- Elbow pin of a wafer arm: the outer link turns 360° round it; a small pulley on top stays fixed to the inner link.
- Datum: elbow axis; z = 0 at the top of the inner link's lid.
- Lid: 4 mm thick, 8 mm bore, three slots for M3 screws from below on a 17 mm circle. They let the post turn ±7.2° to set the blade's heading.
- Two bearings 8 x 16 x 5 at z 4 to 9 and 19 to 24, a spacer between them; inner rings 10.6 mm across.
- A sleeve 26 mm across turns from z 4 upward.
- Pulley: 8 mm bore, flat 3.3 mm from the axis; washer and M4 screw clamp it at z 24 to 34 with about 2 kN (to be tested).
- Tilting load 0.85 Nm; belt pull 96 N at z 9.
- Static charge passes through. Clean air.
- 60 a year.

One M4 screw has to clamp both bearings, their spacer and the pulley onto this post.

- **Top at z 33.7.** The post ends 0.3 mm below the washer, so the screw presses on the stack and not on the post.
- **Turned stainless 303, journal and pulley seat ground.** Both bearings need one true 8 mm diameter. Bare steel also conducts the charge.
- **Journal 8 mm across.** At its foot, 0.85 + 96 x 0.005 = 1.3 Nm of bending gives 32 x 1300/(π x 8³) = 26 MPa. Clamping adds 2000/50 = 40 MPa. Together this is low for steel.
- **Flange 24 mm across, 3 mm thick.** It spreads the tilting load on the lid and holds three M3 threads. A 7.96 mm pilot below centres it and lets it turn in the lid's slots.
- **Step of 10.4 mm, 1 mm high.** It carries the lower inner ring without touching the outer one, and keeps the turning sleeve 1 mm off the flange.
- **Flat at 3.28 mm.** It stops the pulley from turning, and starts 0.5 mm below it.

The model, in FreeCAD:

```python
"""Elbow post."""

import math
import FreeCAD as App
import Part
from FreeCAD import Vector

PITCH = {2.5: 0.45, 3: 0.5, 4: 0.7, 5: 0.8, 6: 1.0}
JOINT_BEARING = (8, 16, 5)
SHAFT_LEAD = 0.5
PILOT_L, SLIP = 2, 0.04  # the slip comes off a pilot's diameter
LINK_FLOOR = 4
INNER_LEVEL = 94
INNER_TEETH_LEVEL = 103.5
BELT_FLANGE_T = 1.5
POST_FLANGE_D, POST_FLANGE_T, POST_PCD, POST_NECK_D = 24, 3, 17, 10.4
POST_THREAD = 4
POST_THREAD_L = 8
POST_SHORT = 0.3
SLEEVE_L = 20
SLEEVE_LEVEL = INNER_TEETH_LEVEL - BELT_FLANGE_T
SLEEVE_TOP = SLEEVE_LEVEL + SLEEVE_L
ELBOW_WASHER_LEVEL = 132
ELBOW_FLAT = 3.3
ELBOW_FOOT = INNER_LEVEL + LINK_FLOOR
ELBOW_FLAT_Z = SLEEVE_TOP - 0.5 - ELBOW_FOOT
DOWN = Vector(0, 0, -1)


def polar(r, degrees):
    return r * math.cos(math.radians(degrees)), r * math.sin(math.radians(degrees))


def bolt_circle(pcd, count, start=45):
    return [polar(pcd / 2, start + 360 * k / count) for k in range(count)]


def holes(shape, places, d, depth):
    return shape.cut([Part.makeCylinder(d / 2, depth, p, DOWN) for p in places])


def drilled(shape, places, d, depth):
    """Blind holes that end in the point of a 118 degree drill."""
    shape = holes(shape, places, d, depth)
    point = d / 2 / math.tan(math.radians(59))
    return shape.cut([Part.makeCone(d / 2, 0, point, p + DOWN * depth, DOWN) for p in places])


def tapped(shape, places, m, depth):
    """Blind threads, drilled three pitches deeper."""
    shape = drilled(shape, places, m - PITCH[m], depth + 3 * PITCH[m])
    return holes(shape, places, m, depth)


def turned(start, steps, lead):
    """A round body along z from start, through steps (diameter, up to z), with a lead-in at both ends."""
    points, z = [], start
    for d, end in steps:
        points += [(d / 2, z), (d / 2, end)]
        z = end
    first, last = points[0][0], points[-1][0]
    points = [(first - lead, start), (first, start + lead), *points[1:-1], (last, z - lead), (last - lead, z)]
    outline = [(0, start), *points, (0, z), (0, start)]
    section = Part.Face(Part.makePolygon([Vector(x, 0, h) for x, h in outline]))
    return section.revolve(Vector(0, 0, 0), Vector(0, 0, 1), 360)


POST_SCREWS = bolt_circle(POST_PCD, 3, 0)


def joint_post(bearing, washer, screw, pulley):
    """A pilot, a flange and a journal with a tapped end; the heights are those at which the first bearing, a pulley and the washer begin."""
    journal, top = JOINT_BEARING[0], washer - POST_SHORT
    steps = [
        (journal - SLIP, 0),
        (POST_FLANGE_D, POST_FLANGE_T),
        (POST_NECK_D, bearing),
        (journal, pulley),
        (journal - SLIP, top),
    ]
    post = turned(-PILOT_L, steps, SHAFT_LEAD)
    post = holes(post, [Vector(x, y, POST_FLANGE_T) for x, y in POST_SCREWS], screw, POST_FLANGE_T)
    return tapped(post, [Vector(0, 0, top)], POST_THREAD, POST_THREAD_L)


part = joint_post(SLEEVE_LEVEL - ELBOW_FOOT, ELBOW_WASHER_LEVEL - ELBOW_FOOT, 3, SLEEVE_TOP - ELBOW_FOOT)
flat_x = ELBOW_FLAT - SLIP / 2
flat = Part.makeBox(
    POST_NECK_D - flat_x,
    POST_NECK_D,
    ELBOW_WASHER_LEVEL - ELBOW_FOOT - ELBOW_FLAT_Z,
    Vector(flat_x, -POST_NECK_D / 2, ELBOW_FLAT_Z),
)

result = part.cut(flat)
Part.show(result)
```
